A slip clutch on a robot's motor shaft needs two backing rings, which turn with the shaft and press friction facings on a wheel between them. Design the ring.

The shaft is of aluminium 7075-T6, 25 mm in diameter with two flats, 23 mm apart. The facing is 26 mm inside, 40 mm outside and 0.5 mm thick, and is bonded to one side. Disc springs 39.6 mm across load the pair with 435 N. The clutch slips at up to 5.2 N m, half of it through each ring. The ring must slide along the shaft as the facings wear. It runs dry, at up to 3,030 rpm. Yearly need: 24,000.

The shaft's flats can drive the ring directly, so the bore is a 25.2 mm circle cut by two flats 23.2 mm apart. With 0.1 mm of play on each side it slides freely as the facings wear.

Each ring passes 2.6 N m. The play lets the ring turn 1.2 degrees on the shaft, whose flats then bear at opposite corners, 9.3 mm apart along the ring's flats, so the force on each is 2.6 / 0.0093 = 280 N. C45 sheet of 1 mm takes that on its edge. The aluminium shaft is softer: at its yield of about 500 MPa the force needs 0.56 mm², so each corner beds in by about 0.01 mm. That is a tenth of the play, and the ring still slides.

The outside is 40 mm, to back the facing over its full width and to give the disc springs' rim a seat. A flat ring with a shaped hole, at 24,000 a year, is work for a blanking die. It is blackened afterwards.

The part in CadQuery (millimetres):

```python
"""Arm brake washer. Keyed on the shaft's flats; it carries a friction lining."""

import cadquery as cq

WASHER_T = 1
ARM_END = dict(shaft=25, flats=23, hub=40)
e = ARM_END

bore = (
    cq.Workplane("XY")
    .circle(e["shaft"] / 2 + 0.1)
    .extrude(WASHER_T)
    .intersect(cq.Workplane("XY").rect(e["flats"] + 0.2, e["hub"]).extrude(WASHER_T))
)
part = cq.Workplane("XY").circle(e["hub"] / 2).extrude(WASHER_T).cut(bore)

result = part
```
